A depth camera stands on a deck with a foam pad, 50 mm across and 2 mm thick, under its foot, and nothing can be screwed into it. This part holds it down. It rests on two M3 posts, 40 mm high and 78 mm apart, and is screwed on from above with heads 2.4 mm high.

Use the line between the posts as datum, x forward. Midway between them is the camera's hinge housing, 41 mm wide, from x = -22.5 to 1.5. Its top, flat over the middle 31.5 mm, stands 40.5 mm above the deck while the pad is free, and must be held at 40 mm. The camera's neck rises out of it, 14 mm wide, with its front at x = -9. The camera's body passes over everything at 46 mm.

Knocks on the camera lift the housing with up to 20 N. Make 1,000 a year. It is in full view, indoors.

Between the post tops and the camera's body there are 6 mm. A 3 mm plate and 2.4 mm screw heads leave 0.6 mm free, so a 4 mm plate wouldn't fit.

A flat strip is enough if it is stiff: resting on the posts, it has to press the housing down the last 0.5 mm. It is 15 mm wide and centred on the posts. Its rear edge passes 1.5 mm in front of the neck, and it bears on 9 mm of the housing's top.

Squeezed by a quarter, a common foam pushes back with about 0.04 MPa, which is 80 N for this pad. With a knock that makes 100 N. Each post takes 50 N, 23 mm outside the edge of the housing's flat. That is 1,150 N mm on a section of 22.5 mm³, or 51 MPa. Cast acrylic has a strength of about 70 MPa and a good surface without any finish, but it is too springy: 100 N would bow the strip by 1 mm if the screws hold its ends level, and by 6 mm if its ends can turn. An acrylic strip would give way before the pad does, and leave the housing 0.3 mm or more above its 40 mm. So the strip is 3 mm stainless steel, grade 304, which bows by less than 0.1 mm in either case. It yields at about 200 MPa, four times the stress here, and weighs 42 g, against 6 g in acrylic. It is laser-cut from brushed sheet with two 3.4 mm holes and 1 mm corners, and its edges are deburred. Indoors it needs no coating. The strip is 120 mm long and runs on past the posts.

CAD program (build123d, mm):

```python
"""Camera plate. The line between the posts lies at x = -23.5; z = 0 is the underside, which rests on the posts."""

from build123d import *

LEFT, RIGHT = SIDES = (1, -1)
M3_CLEAR = 3.4
STEEL = 3  # stainless 304, brushed; acrylic is too springy to squeeze the pad
CAMERA_POSTS = [(-23.5, s * 39) for s in SIDES]
DECK_CORNER = 1
PLATE_REAR, PLATE_FRONT, PLATE_Y = -31, -16, 60

with BuildPart() as plate:
    with BuildSketch():
        with Locations(((PLATE_REAR + PLATE_FRONT) / 2, 0)):
            RectangleRounded(PLATE_FRONT - PLATE_REAR, 2 * PLATE_Y, DECK_CORNER)
        with Locations(*CAMERA_POSTS):
            Circle(M3_CLEAR / 2, mode=Mode.SUBTRACT)
    extrude(amount=STEEL)

result = plate.part
```
